Seven places in a robot hand need the same small bearing, 1,050 pieces a year, to support servo shafts and the thumb's swing pivot. It sits in an aluminium cheek at least 2.1 mm thick, reamed to 5.3 mm with a 0.3 mm chamfer at 45 degrees on one face, and carries a hardened, ground journal of 4.46 mm that oscillates through up to 180 degrees under grease. The normal load is about 200 N and the worst, in a stalled thumb, about 640 N for a moment; a rotating steel face passes 0.3 mm from the cheek.

At 640 N a ball bearing small enough for this seat would be overloaded, and the motion is slow and short. A bronze bush suits it: 640 / (4.46 × 2.3) = 62 MPa for a moment and 19 MPa in normal use. I turn it from phosphor bronze and ream the bore.

The bore is 4.5 mm. Pressing closes it by about 0.01 mm, which leaves 0.03 mm for the journal to run in. The outside is 5.32 mm, a 0.02 mm press in the seat, and the wall is 0.41 mm.

So thin a wall has no room for a full flange. One end flares to 5.9 mm instead and stops in the seat's chamfer, which fixes the depth as the bush is pressed home. Both ends stand 0.1 mm proud of a 2.1 mm cheek. A crank that drifts sideways then rubs on bronze and not on aluminium, and still has 0.2 mm free. The plain end has a 0.2 mm chamfer to start it.

The part in FreeCAD (millimetres):

```python
"""Output bush. Its ends stand proud as thrust faces, and its flared end stops in the seat's chamfer."""

import FreeCAD as App
import Part
from FreeCAD import Vector

PRESS = 0.02                         # a bush over its reamed hole
BUSH_PROUD = 0.1
LEAD_IN = 0.3
PIN_CHAMFER = 0.2
CHEEK_Z = (5.6, 7.7)
OUTPUT_BUSH_D, OUTPUT_BORE, CHEEK_T = 5.3, 4.5, CHEEK_Z[1] - CHEEK_Z[0]


def outline(*corners):
    """A face through corners (x, z)."""
    points = [Vector(x, 0, z) for x, z in corners]
    return Part.Face(Part.makePolygon(points + points[:1]))


outer = OUTPUT_BUSH_D
bore = OUTPUT_BORE
width = CHEEK_T

radius, inner, half, flare = (outer + PRESS) / 2, bore / 2, width / 2 + BUSH_PROUD, outer / 2 + LEAD_IN
side = outline(
    (inner, -half), (flare, -half), (flare, -width / 2), (radius, flare - radius - width / 2), (radius, half - PIN_CHAMFER), (radius - PIN_CHAMFER, half), (inner, half))
bush = side.revolve(Vector(0, 0, 0), Vector(0, 0, 1), 360)

result = bush
Part.show(result)
```
